This arm of external circlip pliers carries one handle and one right-angled tip, and turns 30° against an opposite arm whose 4.3 mm plate lies behind it at the pivot; when closed, the inner flanks of the two noses touch midway between the arms. From the pivot axis and the middle plane between the plates, the 1.8 mm tip ends 48.9 mm forward, 1.7 mm outward and 18 mm to the front, and enters ring eyes of 2 mm; a 5.96 mm journal passes through the arm, under a 9 mm head whose underside is 3.94 mm in front of the middle plane; a coil spring, 8 mm outside and 6.6 mm inside, bears 38 mm back and 17 mm outward; and a soft grip covers the handle from 45 to 124 mm back. The ring pulls the tip inward with 220 N and must not slip off, a 400 N squeeze must end on a stop at 30°, and 20,000 arms a year work in oil and damp.

The tip stands far out of the arm's plane, so 220 N twists the jaw with 3.7 N·m. With the bending, that gives 460 MPa in a 4.2 mm bend, which calls for hardened spring steel. At 20,000 a year I forge the arm in one piece, 8.6 mm thick with 7° of draft, and mill a half lap that leaves a 4.3 mm plate at the pivot.

The nose and tip are milled from a forged stub. The tip leans 5° outward, because I estimate that the load bends it inward by about 2° and the ring must not slide off.

The bore is 6 mm, for 0.04 mm of play. A 9.8 mm spot face, 0.4 mm deep, leaves 3.9 mm under the rivet head, so the joint can't clamp. Both are ground after hardening. A forged lug, tapering from 6.5 mm, centres the spring, and its end slants by 15° to meet the opposite arm squarely as the stop. Black electrocoat keeps rust off, but the bore, the spot face and the milled bearing face are masked and oiled instead: about 0.02 mm of coat on each would use up the 0.04 mm of play and bind the joint.

CAD program (CadQuery, mm):

```python
"""Front arm, lying on its front: the pivot axis is z, the middle plane z = 0, forward +x, outward +y and the front -z."""

from math import cos, radians, sin, tan
import cadquery as cq

LENGTH = 175
PIVOT = 124  # from the ends of the grips
PLATE = 4.3  # half the thickness of an arm
DRAFT, EDGE_R = 7, 1.8
SHOULDER_X, SHOULDER_R = 28, 0.6
WALL = 2  # of the grip
END_X = WALL - PIVOT  # the steel runs to the end of the grip
END_Y, END_W = 40.5, 6  # middle and width of the handle at its end
OUTLINE = [  # x, y, corner radius: down the outer edge and up the inner one
    (SHOULDER_X, 9.2, 0), (13, 11, 25), (-3.5, 6.5, 14), (-26, 20.5, 50), (-40, 25, 30), (-76, 44, 125),
    (END_X, END_Y + END_W / 2, 2.5), (END_X, END_Y - END_W / 2, 2.5),
    (-77.5, 36, 118), (-33, 14, 40), (-8.5, -8.5, 14), (5.5, -7.5, 12), (15.5, 1.5, 8), (SHOULDER_X, 0.6, 0),
]
STOCK = 1  # forged over the bearing face; the cutter leaves a step of this radius at each ramp
RAMPS = [(13.5, 33, 4.5, 12), (17, 104, 12, 30)]  # head, handle: foot's distance from the pivot, direction, length, crown
CLEAR = 60  # reaches past the arm
JAW_Y, JAW_D = 4.9, 6.4  # at the shoulder
BEND_D, BEND_R, NOSE_D = 4.2, 5, 3
ROOT_R = 0.3  # at the foot of the jaw and in the spot face
REACH = 18  # from the middle plane to the end of the tip
TIP_D, TIP_LENGTH, FLARE_R = 1.8, 2.5, 2  # DIN 5254 tip for the 2 and 2.5 mm eyes of DIN 471 rings, flared into the nose
RAKE = 5  # each tip leans outward, further than the ring bends it inward, and so keeps the ring on
LEAD_IN = 0.2  # chamfer on the tips and at the pivot holes
TIP_X, TIP_Y = LENGTH - PIVOT - BEND_D / 2, 1.7  # the middle of the tip's end
NOSE_END = REACH - TIP_LENGTH - FLARE_R
JAW_WAY = cq.Vector(TIP_X - SHOULDER_X, BEND_D / 2 - JAW_Y, 0)
JAW_PLANE = cq.Plane((SHOULDER_X, JAW_Y, 0), (0, 0, 1), JAW_WAY)
FRONT = -1
SPRING_X = -38
SPRING_D, WIRE = 8, 0.7
FITTED = 34
SEAT_D, SEAT_R, SEAT_DRAFT = 8.5, 2, 5  # a step in the handle for the full-size end coil, and its corner
LUG_D, LUG_END_D = 6.5, 4  # root, which centres the end coil, and end of each lug
STROKE = 30  # degrees, until the flat ends of the two lugs meet
BORE_D = 6
SPOT_D, SPOT_DEPTH = 9.8, 0.4  # spot face under the head: the end play lies between machined faces


def outline(z):
    """The arm's outline at a height above the middle plane, drawn in by the draft."""
    inset = z * tan(radians(DRAFT))
    corners = []  # start and end of each corner's arc
    for before, (x, y, r), after in zip(OUTLINE[-1:] + OUTLINE, OUTLINE, OUTLINE[1:] + OUTLINE[:1]):
        corner = cq.Vector(x, y, 0)
        way_in = (corner - cq.Vector(*before[:2], 0)).normalized()
        way_out = (cq.Vector(*after[:2], 0) - corner).normalized()
        turn = way_in.cross(way_out).z  # positive at the corners that stick out
        corner = corner + (way_out - way_in) * (inset / turn)
        radius = (r - inset if turn > 0 else r + inset) if r else 0
        length = radius * abs(turn) / (1 + way_in.dot(way_out))
        corners.append((corner - way_in * length, corner + way_out * length))
    first, last = corners[0][0], corners[-1][0]
    wire = cq.Workplane("XY", origin=(0, 0, z)).moveTo(first.x, first.y)
    for start, end in corners[1:-1]:
        wire = wire.lineTo(start.x, start.y).tangentArcPoint((end.x, end.y), relative=False)
    return wire.lineTo(last.x, last.y).close().val()


def bar():
    """The arm's outline as a drafted bar with round edges."""
    return (
        cq.Workplane(obj=cq.Solid.makeLoft([outline(0), outline(PLATE)], True))
        .faces(">Z").edges("not >X").fillet(EDGE_R)
        .faces(">X").edges("not <Z").fillet(SHOULDER_R)
        .mirror("XY", union=True)
    )


def across(distance, angle):
    """An upright section that starts at a distance from the pivot: x runs on outward, y is up."""
    x, y = cos(radians(angle)), sin(radians(angle))
    return cq.Workplane(cq.Plane((distance * x, distance * y, 0), (x, y, 0), (y, -x, 0)))


def recess():
    """The room that the die leaves for the other arm's plate."""
    top = PLATE + 0.2
    head, handle = [
        across(distance, angle)
        .moveTo(0, STOCK)
        .radiusArc((length, top), crown)
        .lineTo(-CLEAR, top)
        .lineTo(-CLEAR, STOCK)
        .close()
        .extrude(CLEAR, both=True)
        for distance, angle, length, crown in RAMPS
    ]
    return head.intersect(handle)


def skim():
    """What the cutter takes off the floor of the recess."""
    head, handle = [
        across(distance, angle)
        .moveTo(0, PLATE)
        .lineTo(-CLEAR, PLATE)
        .lineTo(-CLEAR, 0)
        .lineTo(-STOCK, 0)
        .tangentArcPoint((0, STOCK), relative=False)
        .close()
        .extrude(CLEAR, both=True)
        for distance, angle, *_ in RAMPS
    ]
    return head.intersect(handle)


def jaw(way):
    """The round jaw as far as the end of its bend."""
    straight = JAW_WAY.Length - BEND_R
    cone = cq.Solid.makeCone(JAW_D / 2, BEND_D / 2, straight + 1, cq.Vector(0, 0, -1), cq.Vector(0, 0, 1))
    bend = (
        cq.Workplane("XY", origin=(0, 0, straight))
        .circle(BEND_D / 2)
        .revolve(90, (way * BEND_R, 0, 0), (way * BEND_R, way, 0))
    )
    part = cq.Workplane(obj=cone).union(bend)
    return cq.Workplane(obj=part.val().moved(cq.Location(JAW_PLANE)))


def nose(way):
    """The nose with its raked tip, milled from a forged stub."""
    end = cq.Plane((TIP_X, TIP_Y, way * REACH), (1, 0, 0), (0, -way * cos(radians(RAKE)), sin(radians(RAKE))))
    r, foot = TIP_D / 2, -TIP_LENGTH - FLARE_R
    stub = cq.Solid.makeLoft(
        [
            cq.Wire.makeCircle(d / 2, cq.Vector(TIP_X, d / 2, way * z), cq.Vector(0, 0, 1))
            for d, z in ((BEND_D, BEND_R), (NOSE_D, NOSE_END), (NOSE_D, REACH + STOCK / 2))
        ],
        True,
    )
    cut = (
        cq.Workplane(end)
        .moveTo(0, 0)
        .lineTo(r - LEAD_IN, 0)
        .lineTo(r, -LEAD_IN)
        .lineTo(r, -TIP_LENGTH)
        .tangentArcPoint((r + FLARE_R, foot), relative=False)
        .lineTo(BEND_D, foot)
        .lineTo(BEND_D, STOCK)
        .lineTo(0, STOCK)
        .close()
        .revolve(360, (0, 0, 0), (0, 1, 0))
    )
    return cq.Workplane(obj=stub).cut(cut)


def seat_step():
    """The room that the die leaves in the handle for the spring's end."""
    height = PLATE + 1
    flare = height * tan(radians(SEAT_DRAFT))
    middle, top = [
        cq.Sketch()
        .rect(SPRING_D + 2 * (SEAT_R + grow), FITTED / 2 + 2 * grow)
        .vertices()
        .fillet(SEAT_R + grow)
        for grow in (0, flare)
    ]
    return (
        cq.Workplane("XY", origin=(SPRING_X, FITTED / 4, 0))
        .placeSketch(middle, top.moved(cq.Location(cq.Vector(0, 0, height))))
        .loft(ruled=True)
        .mirror("XY", union=True)
    )


def lug():
    """It enters the spring, and its slanted end is the open stop."""
    root, end = FITTED / 2 + WIRE, (-SPRING_X - LUG_END_D) * tan(radians(STROKE / 2))
    beyond = across(0, 180 - STROKE / 2).rect(2 * CLEAR, 2 * CLEAR).extrude(-CLEAR)
    return (
        cq.Workplane("YZ", origin=(SPRING_X, 0, 0))
        .polyline([(end, 0), (root, 0), (root, LUG_D / 2), (end, LUG_END_D / 2)])
        .close()
        .revolve(360, (0, 0, 0), (1, 0, 0))
        .cut(beyond)
    )


def body(way):
    """The forged shape of an arm, from the handle to the end of the bend."""
    room = JAW_D / 2 + ROOT_R
    jaw_foot = cq.selectors.BoxSelector(
        (SHOULDER_X - 1, JAW_Y - room, -room), (SHOULDER_X + 1, JAW_Y + room, room), boundingbox=True
    )
    seat = cq.Solid.makeCylinder(
        SEAT_D / 2, SEAT_D / 2 + 1, cq.Vector(SPRING_X, FITTED / 2 - 1, 0), cq.Vector(0, 1, 0)
    )
    return (
        bar()
        .cut(recess())
        .union(jaw(way))
        .edges(jaw_foot).fillet(ROOT_R)
        .union(seat)
        .cut(seat_step())
        .union(lug())
    )


def arm(way):
    """With its bearing face and nose cut."""
    return body(way).cut(skim()).union(nose(way))


floor = cq.Plane((0, 0, SPOT_DEPTH - PLATE), (1, 0, 0), (0, 0, -1))
result = (
    arm(FRONT)
    .copyWorkplane(cq.Workplane(floor))
    .circle(SPOT_D / 2)
    .cutBlind(PLATE)
    .faces(cq.selectors.NearestToPointSelector((0, 0, SPOT_DEPTH - PLATE)))
    .edges()
    .fillet(ROOT_R)
    .pushPoints([(0, 0)])
    .cskHole(BORE_D, BORE_D + 2 * LEAD_IN, 90)
)
```
